A 24 g toy quadcopter flies on four rotors driven straight by small motors. This is the propeller for the two that turn anticlockwise, seen from above: 400,000 a year. Heights are from the motor's front face.

- Shaft: 0.8 mm, plain, ending at 5.0. The propeller is pushed on by hand, can be replaced, and must not slip.
- The motor's pod has its top at 1.2, with a 4 mm hole round the shaft.
- Lift: 6 g in hover at about 23,500 rpm, 11 g at about 32,000 rpm. The motor then gives 0.25 and 0.46 mN m.
- The nearest rotor's axis is 48 mm away; keep the diameter under 44 mm.
- Nothing may stand higher than 10 mm.
- The moulder can fill blades down to about 0.6 mm, with thinner edges.
- It will hit walls and furniture.

Thin blades that must fill in the mould and survive knocks point to nylon. There are two blades, 39 mm across, which leaves 9 mm to a like neighbour.

The chord is widest 7 mm from the axis, where the blade stands at about 22°. It eases to about 18° at 13.5 mm and 14° at the tip, because the tip moves faster through the same downwash. Square to the chord, the section is cambered by about 6% and thins from 0.65 mm at the widest chord to 0.57 mm over the outer part, about the least that fills; the program's 7%, 0.7 mm and 0.6 mm are measured upright. A blade of about 0.06 g, centred near 10 mm, pulls with some 7 N at 32,000 rpm; over about 2.5 mm² at the root that is only 3 MPa.

The hub is 3.1 mm across. Its 0.75 mm bore grips the shaft by 0.05 mm over most of its 3.7 mm depth, and bottoms on the shaft's end, which leaves 0.1 mm above the pod. The bore must be held to ±0.03 mm, so that the widest still grips by 0.02 mm. A 0.5 mm hole in the dome lets the trapped air out.

The model, in build123d:

```python
"""Propeller CCW. Heights here are from the floor that the toy stands on; the motor's front face is at 19.4."""

from build123d import *

SHAFT_D = 0.8
SHAFT_OUT = 5
POD_TOP = 20.6
LID_T = 1
LID_GAP = 0.2
MOTOR_FACE = POD_TOP - LID_T - LID_GAP
ROTOR_D = 39
HUB_D, HUB_BOTTOM, HUB_SHOULDER, HUB_TOP = 3.1, 20.7, 24.1, 25.6
HUB_FLAT_D, HUB_VENT_D = 1.2, 0.5  # the small hole in the dome lets the air out of the bore
HUB_BORE_TOP, HUB_GRIP = MOTOR_FACE + SHAFT_OUT, 0.05  # pushed on until the shaft bottoms
BLADE_ROWS = [(0.9, 0.9, 24.3, -0.9, 23.5, 1), (2.4, 1.9, 24.5, -1.9, 22.9, 0.9), (4.5, 2.8, 24.7, -2.8, 22.2, 0.8), (7, 3.5, 24.9, -3.1, 22.2, 0.7),
              (10, 3.1, 24.8, -2.7, 22.6, 0.65), (13.5, 2.5, 24.7, -2.3, 23.1, 0.6), (16.5, 2.1, 24.6, -1.9, 23.4, 0.6),
              (18.4, 1.7, 24.5, -1.6, 23.6, 0.6), (19.1, 1.3, 24.4, -1.2, 23.7, 0.6),
              (ROTOR_D / 2, 0.6, 24.2, -0.6, 23.9, 0.6)]
BLADE_SHARES = (0, 0.12, 0.35, 0.65, 0.88, 1)  # of the chord, where the section is drawn
BLADE_DEPTHS = (0.4, 0.85, 1, 1, 0.92, 0.5)  # of the thickness there
BLADE_CAMBER = 0.07


def turned(*profile):
    """The solid that a profile of (radius, z) points sweeps about z."""
    with BuildPart() as solid:
        with BuildSketch(Plane.XZ):
            Polygon(*profile, align=None)
        revolve(axis=Axis.Z)
    return solid.part


def blade_line(row, hand, share, lift=0):
    """A point across a blade, from its trailing edge (0) to its leading edge (1), on the cambered middle line or lifted off it."""
    radius, lead, lead_z, trail, trail_z, _ = row
    camber = 4 * share * (1 - share) * BLADE_CAMBER * (lead - trail)
    return Vector(radius, hand * (trail + (lead - trail) * share), trail_z + (lead_z - trail_z) * share + camber + lift)


def blade_section(row, hand):
    """A thin, cambered aerofoil, thickest about its middle."""
    top, bottom = ([blade_line(row, hand, share, way * depth * row[-1] / 2) for share, depth in zip(BLADE_SHARES, BLADE_DEPTHS)] for way in (1, -1))
    back, face = (Edge.make_spline(points, parameters=BLADE_SHARES) for points in (top, bottom))
    return Wire([back, Edge.make_line(top[-1], bottom[-1]), face.reversed(), Edge.make_line(bottom[0], top[0])])


hand = 1

with BuildPart() as prop:
    with BuildSketch(Plane.XZ):
        with BuildLine():
            Polyline((HUB_FLAT_D / 2, HUB_TOP), (0, HUB_TOP), (0, HUB_BOTTOM), (HUB_D / 2 - 0.05, HUB_BOTTOM), (HUB_D / 2, HUB_SHOULDER))
            TangentArc((HUB_D / 2, HUB_SHOULDER), (HUB_FLAT_D / 2, HUB_TOP), tangent=(0, 1))
        make_face()
    revolve(axis=Axis.Z)
    with PolarLocations(0, 2):
        add(Solid.make_loft([blade_section(row, hand) for row in BLADE_ROWS]))
    bore = (SHAFT_D - HUB_GRIP) / 2
    add(turned((0, HUB_BOTTOM), (bore + 0.3, HUB_BOTTOM), (bore, HUB_BOTTOM + 0.3), (bore, HUB_BORE_TOP),
               (HUB_VENT_D / 2, HUB_BORE_TOP), (HUB_VENT_D / 2, HUB_TOP), (0, HUB_TOP)), mode=Mode.SUBTRACT)

result = prop.part
```
